Each outfit has two of these, so 80 a year: the wheel that drives a crawler's rubber track belt straight from a hydraulic motor, at 25 rpm with 325 N m, 430 at a stall. The motor shaft is 32 mm across and 47 long from its shoulder, with a key 10 wide and 43 long standing 3 mm proud and an M8 end screw with a washer, and the belt's middle runs 24.35 mm from that shoulder. The belt has a 60 mm pitch along cords 7.5 mm under its inner face, pockets 31 long, 20 wide and 8 deep in its inner face, and two rows of guide lugs 14 high with 23 mm between them; everything runs in silt and grit.

Teeth, rim and a long hub in one piece, 80 times a year, suit a sand casting in ductile iron; only the hub is machined, faced, bored and broached. Ten teeth at 60 mm pitch put the belt's cords on a 95.5 mm radius, so the rim under its inner face is 88. The teeth stand 7 high, 27.5 long at the root and 20 at the tip, so they enter the 31 mm pockets freely with silt in them. The rim is 16 wide, which leaves 3.5 mm to each row of guide lugs. The hub is 48 long, 1 more than the shaft, so the end washer clamps the hub itself. At a stall the key presses with 430 / 0.016 / (43 x 3) = 208 MPa, so the hub bears on the key's full length. Both sides are dished 4 mm between hub and rim to save iron, and the cast walls have 1.5 degrees of draft.

CAD program (CadQuery, mm):

```python
"""Track sprocket."""

import math
import cadquery as cq

PLATE = 6.35
TRACK_X = 250
SPROCKET_TEETH = 10
WHEEL_R = 88
COG = 7
BEAM_GAP = 80


def polar(r, degrees):
    return (r * math.cos(math.radians(degrees)), r * math.sin(math.radians(degrees)))


SHOULDER = 22


def outline(*points):
    """A polygon sketch; a third number rounds that corner."""
    sketch = cq.Sketch().polygon([p[:2] for p in points] + [points[0][:2]])
    for p in points:
        if len(p) > 2:
            sketch = sketch.reset().vertices(cq.selectors.NearestToPointSelector((p[0], p[1], 0))).fillet(p[2])
    return sketch.reset()


def spin(points):
    """Revolves an outline of (radius, height) about z."""
    return cq.Workplane("XZ").placeSketch(outline(*points)).revolve(360, (0, 0, 0), (0, 1, 0))


BEAM_IN = TRACK_X - BEAM_GAP / 2 - PLATE
SPROCKET_KEYWAY = (10, 19.3)
SPROCKET_HUB = 48
SPROCKET_PLANE = TRACK_X - BEAM_IN - SHOULDER
WEB = 16
CAST_DRAFT = 1.5


def drafted(r, z):
    """The radius of a cast wall at z from the parting."""
    return r - abs(z) * math.tan(math.radians(CAST_DRAFT))


def sprocket_casting():
    """The teeth about z = 0, a tooth toward +x."""
    low, high, hub = -SPROCKET_PLANE, SPROCKET_HUB - SPROCKET_PLANE, 33
    gap = 360 / SPROCKET_TEETH
    teeth = [
        polar(r, k * gap + a)
        for k in range(SPROCKET_TEETH)
        for r, a in ((WHEEL_R, -9), (WHEEL_R + COG, -6), (WHEEL_R + COG, 6), (WHEEL_R, 9), (WHEEL_R, gap / 2))
    ]

    # the upper half has rounded tooth roots, the lower half sharp ones
    upper = cq.Workplane("XY").polyline(teeth).close().extrude(WEB / 2, taper=CAST_DRAFT)
    parting = cq.Wire.makePolygon([cq.Vector(x, y, 0) for x, y in teeth], close=True)
    bottom = parting.offset2D(drafted(0, WEB / 2), "intersection")[0].translate(cq.Vector(0, 0, -WEB / 2))
    lower = cq.Workplane(obj=cq.Solid.makeLoft([parting, bottom]))

    body = spin([
        (0, low),
        (drafted(hub, low), low),
        (hub, -WEB / 2, 4),
        (hub + 10, -WEB / 2),
        (hub + 10, WEB / 2),
        (hub, WEB / 2, 4),
        (drafted(hub, high), high),
        (0, high),
    ])
    recess = spin([(hub + 7, WEB / 2), (hub + 10, 4, 3), (WHEEL_R - 17, 4, 3), (WHEEL_R - 14, WEB / 2)])
    return upper.union(lower).union(body).cut(recess).cut(recess.mirror("XY"))


low, high = -SPROCKET_PLANE, SPROCKET_HUB - SPROCKET_PLANE
bore = spin([(0, low), (16.5, low), (16, low + 0.5), (16, high - 0.5), (16.5, high), (0, high)])
keyway = (
    cq.Workplane("XY", origin=(0, 0, low))
    .box(SPROCKET_KEYWAY[1], SPROCKET_KEYWAY[0], SPROCKET_HUB, centered=(False, True, False))
)

result = sprocket_casting().cut(bore).cut(keyway)
```
